Under the cold coil of a cabinet air conditioner, this piece forms the floor and the two short ends of the pan that catches condensate; separate front and rear walls close its long edges, with their inner faces 110.9 mm apart. The pan hangs in a duct 452.5 mm wide, below a coil that reaches 208 mm to either side of the duct's centre, with 60 mm of free height under the coil, and two tubes of 12.7 mm outside diameter, a drain and an overflow, pass through its floor 60 mm right of centre, 16 and 50 mm in front of the rear wall's inner face. It is wet all year and must drain at a slope of 2° or more; 2,000 are needed a year.

Standing water and welded seams decide the material: 5052 aluminium, 1.52 mm thick, which bends and welds well and is powder-coated once the pan is complete. Galvanised sheet would lose its zinc at the seams.

The blank is laser-cut, creased to a sump and bent up at both ends. The sump is a flat 30 mm wide, centred on the tubes, so both 12.8 mm holes lie in level metal. From there the floor rises 12 mm to each end. The long side runs 269.5 mm, which gives 2.5°; the short side is steeper, at 4.6°.

The pan is 449 mm long outside, which leaves 1.8 mm at each end for a bead of sealant and reaches past the coil on both sides. From sump to rim it is 27 mm high.

CAD program (CadQuery, mm):

```python
"""Drain pan. The duct's floor with the pan's two ends, creased to a sump.

x = 0 is the duct's centre. y = 0 is the air conditioner's rear mounting face, 6.04 behind the inner face of the pan's rear wall; the front lies toward -y.
z = 0 is the air conditioner's foot, 388 below the sump's underside.
"""

import cadquery as cq

HEAVY = 1.52
DUCT_DEPTH = 120
BAY_D = DUCT_DEPTH - 2 * HEAVY
PAN_HALF, PAN_RIM, PAN_R = 224.5, 415, 2
PAN_PLAY = 3
PAN_D = BAY_D - PAN_PLAY
PAN_DEPTH = DUCT_DEPTH - HEAVY - PAN_D / 2
SUMP_Z, SUMP_W, PAN_FALL = 388, 30, 12  # the floor falls to the sump from both ends, by 2.5 degrees or more
DRAIN_X = 60
DRAIN_DEPTH = 22
OVERFLOW_DEPTH = 56
STUB_D = 12.7
DRAINS = [(DRAIN_X, -depth) for depth in (DRAIN_DEPTH, OVERFLOW_DEPTH)]


def front(depth):
    """The upright plane so far before the mounting face: x right, y up, z forward."""
    return cq.Workplane("XZ").workplane(offset=depth)


def folded(plane, points, t, radius):
    """Section of a sheet bent to the left. The points run along its outer face, with the metal on their left."""
    points = [cq.Vector(*p) for p in points]
    ways = [(b - a).normalized() for a, b in zip(points, points[1:])]
    lefts = [cq.Vector(-w.y, w.x) for w in ways]
    outer = radius + t
    bends = [
        (corner + (a + b) * (outer / (1 + a.dot(b))), a, b)
        for corner, a, b in zip(points[1:], lefts, lefts[1:])
    ]

    section = plane.moveTo(points[0].x, points[0].y)
    for centre, a, b in bends:
        start = centre - a * outer
        section = section.lineTo(start.x, start.y).threePointArc(
            centre - (a + b).normalized() * outer, centre - b * outer
        )
    section = section.lineTo(points[-1].x, points[-1].y)
    end = points[-1] + lefts[-1] * t
    section = section.lineTo(end.x, end.y)
    for centre, a, b in reversed(bends):
        start = centre - b * radius
        section = section.lineTo(start.x, start.y).threePointArc(
            centre - (a + b).normalized() * radius, centre - a * radius
        )
    end = points[0] + lefts[0] * t
    return section.lineTo(end.x, end.y).close()


PAN_FLOOR = [(-PAN_HALF, SUMP_Z + PAN_FALL), (DRAIN_X - SUMP_W / 2, SUMP_Z), (DRAIN_X + SUMP_W / 2, SUMP_Z), (PAN_HALF, SUMP_Z + PAN_FALL)]
PAN_SECTION = [(-PAN_HALF, PAN_RIM), *PAN_FLOOR, (PAN_HALF, PAN_RIM)]

pan = folded(front(PAN_DEPTH), PAN_SECTION, HEAVY, PAN_R).extrude(PAN_D / 2 - HEAVY, both=True)
drains = (
    cq.Workplane("XY", origin=(0, 0, SUMP_Z))
    .pushPoints(DRAINS)
    .circle((STUB_D + 0.1) / 2)
    .extrude(HEAVY)
)

result = pan.cut(drains)
```
